The body of a pipette's removable volume unit joins tip cone, piston seal and return spring. Heights count from the cone's lower end.

- Steel cone: Ø5.5 mm, ending at 96.5 mm, with grooves at 90.5 and 93.5 mm. A 5.3 × 1 O-ring, fitted from below, seals it.
- Piston: Ø4 mm, with a 3.8 × 1.5 O-ring at 98 mm. A bush closes its groove from 99.65 mm; the bush's Ø9.1 mm flange rests at 101 mm.
- Spring above: Ø9 mm. Retainer pins, 4 mm wide, catch left and right under 141.1 mm.
- Housing bulkhead: 108 to 110 mm, bore Ø13.1 mm, with slots front and back, 5.4 mm wide, out to Ø19.6 mm. Left and right it is open for the ejector's legs, 6.4 mm wide at its underside, out to Ø20.8 mm. Below it, Ø21 mm is free, and Ø20.4 mm from 103 to 87 mm.
- A Ø13.1 mm socket steadies the top from 139 mm.
- Ejector legs, 17.2 mm apart at the bulkhead, need backing.
- No end float; removal by hand.
- Cone loads: 50 N upward, 20 N sideways at its end.
- 121 °C; 20,000 a year.

Airtight joints, no end float and a long lever on the cone call for a stiff plastic that keeps its size in the autoclave: PPS-GF40, injection moulded round the cone.

- **Cone:** 13.5 mm of steel sits in solid plastic, which fills its grooves. At the steel's upper end, 20 N sideways gives 20 × 96.5 / 66.7 = 29 MPa in the Ø9.2 mm nose.
- **Seals:** the piston's groove is Ø6.6 mm, a gap of 1.3 mm that squeezes the 1.5 mm cord by 13%. The cone's O-ring is squeezed by 20%, so tightness doesn't depend on how the plastic shrinks on steel.
- **Latch:** two wings bear under the bulkhead. Two sprung arms hook over it with 15° barbs, which wedge the wings tight. Clicking in bends each arm 0.9 mm: 1.5 × 1.9 × 0.9 / 23² = 0.5% strain. Tabs at their lower ends release them.
- **Legs:** the wings end 0.2 mm from the ejector's legs and back them.
- **Barrel:** its bore widens upward from Ø9.8 mm, so the core draws.

The model, in CadQuery:

```python
"""Cylinder. Body of the volume unit."""

from math import radians, tan
import cadquery as cq

DRAFT = 0.009  # half a degree, on cores and walls
PLAY = 0.1  # a side, between mouldings
HOUSING_R = 13.6
BULKHEAD_Z = 108
BULKHEAD_TOP = 110
HEIGHT = 248
TOE_X = 8.6
CONE_END_R, CONE_TAPER, CONE_EDGE = 4.75 / 2, 0.07, 0.5
CONE_R, AIRWAY_R, CONE_L = 2.75, 1.5, 96.5
CHAMBER_R, CHAMBER_Z, DRILL_POINT = 2.15, 75.5, 140  # the piston dips into its upper end
LEAD_L, LEAD_SLOPE = 0.8, tan(radians(18))  # lead-ins on the cone's upper end and at the mouth of its seal's gland
KEY_ZS, KEY_W, KEY_R = (90.5, 93.5), 1.5, 2.6  # grooves that key the cone in the cylinder
NOSE_R, NOSE_Z, BARREL_R, BARREL_BORE_R, BARREL_TOP = 4.6, 80.5, 6.5, 4.9, 143
CONE_CORD = 1
CONE_SQUEEZE = 0.2
CONE_GLAND_L = 2.5
LATCH_W, LATCH_Y, LATCH_R, LATCH_ROOT, TAB_Z = 5, 7.8, 9.7, 133, 87
WEDGE, LATCH_BARB, LATCH_PRELOAD = tan(radians(15)), 1, 0.35  # sloped barbs on sprung arms draw the wings tight
WING_X, WING_W, WING_T, BACKING_Z = TOE_X - 2 * PLAY, 12, 2, 103.5
GLAND_R = 3.3
GLAND_Z = 98
BUSH_Z = 101
RETAINER_Z = 139
PIN_W = 4
PIN_H = 2.1
ON_BASE = (True, True, False)


def outline(*corners):
    """A closed sketch through corners (u, v) or, rounded, (u, v, radius)."""
    sketch = cq.Sketch().face(cq.Wire.makePolygon([corner[:2] for corner in corners], close=True))
    for u, v, radius in (corner for corner in corners if len(corner) == 3):
        sketch = sketch.vertices(cq.selectors.NearestToPointSelector((u, v, 0))).fillet(radius).reset()
    return sketch


def turned(*corners):
    """A solid of revolution about Z, from the corners (r, z) of its outline."""
    return cq.Workplane("XZ").placeSketch(outline(*corners)).revolve(360, (0, 0), (0, 1))


def make_cone():
    """The steel tip cone, which the cylinder is moulded round."""
    taper_l = 2 * (CONE_R - CONE_END_R) / CONE_TAPER
    cone = turned((AIRWAY_R, 0), (CONE_END_R, 0, CONE_EDGE), (CONE_R, taper_l), (CONE_R, CONE_L - LEAD_L), (CONE_R - LEAD_SLOPE * LEAD_L, CONE_L),
                  (CHAMBER_R, CONE_L), (CHAMBER_R, CHAMBER_Z), (AIRWAY_R, CHAMBER_Z - (CHAMBER_R - AIRWAY_R) / tan(radians(DRILL_POINT / 2))))
    for z in KEY_ZS:
        cone = cone.cut(turned((KEY_R, z), (CONE_R, z), (CONE_R, z + KEY_W), (KEY_R, z + KEY_W)))
    return cone


def cylinder_room():
    """Seal gland and spring barrel."""
    return turned((0, CONE_L), (CHAMBER_R + PLAY, CONE_L), (CHAMBER_R + PLAY, GLAND_Z), (GLAND_R, GLAND_Z), (GLAND_R, BUSH_Z, 0.3),
                  (BARREL_BORE_R, BUSH_Z), (BARREL_BORE_R + DRAFT * (BARREL_TOP - BUSH_Z), BARREL_TOP), (0, BARREL_TOP))


def cone_gland():
    """Room for the O-ring that seals the cone in the cylinder."""
    r = CONE_R + CONE_CORD * (1 - CONE_SQUEEZE)
    return turned((0, NOSE_Z), (r + LEAD_SLOPE * LEAD_L, NOSE_Z), (r, NOSE_Z + LEAD_L, 1), (r, NOSE_Z + CONE_GLAND_L), (0, NOSE_Z + CONE_GLAND_L))


seat = BULKHEAD_TOP - WEDGE * (PLAY + LATCH_PRELOAD)  # the arms are drawn as moulded; fitted, they are bent in by the preload
barb = [(LATCH_R, seat), (LATCH_R + LATCH_BARB, seat + WEDGE * LATCH_BARB), (LATCH_R + LATCH_BARB, BULKHEAD_TOP + 0.9), (LATCH_R, BULKHEAD_TOP + 3.5)]
wing = [(WING_X, BULKHEAD_Z - WING_T), (WING_X, BULKHEAD_Z - 1), (WING_X - 0.6, BULKHEAD_Z)]
backing = [(NOSE_R, BUSH_Z - 1), (WING_X, BACKING_Z), (WING_X, BULKHEAD_Z - WING_T)]

cylinder = turned((0, TAB_Z), (LATCH_R + 0.3, TAB_Z, 0.4), (LATCH_R + 0.3, TAB_Z + 4), (LATCH_R, TAB_Z + 5), *barb,
                  (LATCH_R, LATCH_ROOT + 1.5, 1), (BARREL_R - 1, LATCH_ROOT + 3.5), (0, LATCH_ROOT + 3.5))  # two latch arms with tab and barb
cylinder = cylinder.intersect(cq.Workplane("XY").box(LATCH_W, 2 * HOUSING_R, HEIGHT, centered=ON_BASE))
inside = [(LATCH_Y + 0.4, TAB_Z), (LATCH_Y + 0.4, BUSH_Z), (LATCH_Y, BULKHEAD_TOP), (LATCH_Y, LATCH_ROOT, 0.8)]
cylinder = cylinder.cut(
    cq.Workplane("YZ", origin=(-LATCH_W, 0, 0))
    .placeSketch(outline(*inside, *[(-y, *rest) for y, *rest in reversed(inside)]))
    .extrude(2 * LATCH_W)
)
cylinder = cylinder.union(
    turned((0, NOSE_Z), (NOSE_R, NOSE_Z, 0.3), (NOSE_R, CONE_L - 1, 3), (BARREL_BORE_R + 1.1, BUSH_Z - 0.5, 2),
           (BARREL_R, BULKHEAD_Z), (BARREL_R, BARREL_TOP, 0.4), (0, BARREL_TOP))
)
for half, width in ((wing, WING_W), (backing, WING_T)):  # wings take the push that mounts a tip; their ribs back the ejector's legs
    cylinder = cylinder.union(
        cq.Workplane("XZ", origin=(0, width / 2, 0))
        .placeSketch(outline(*half, *[(-x, z) for x, z in reversed(half)]))
        .extrude(width)
    )
cylinder = cylinder.cut(  # windows for the retainer
    cq.Workplane("XY", origin=(0, 0, RETAINER_Z + 0.3)).box(2 * BARREL_R, PIN_W + 2 * PLAY, PIN_H - 0.3, centered=ON_BASE)
)
cylinder = cylinder.cut(cylinder_room()).cut(cone_gland()).cut(make_cone())
cylinder = cylinder.cut(cq.Workplane("XY").circle(CHAMBER_R).extrude(CONE_L))

result = cylinder
```
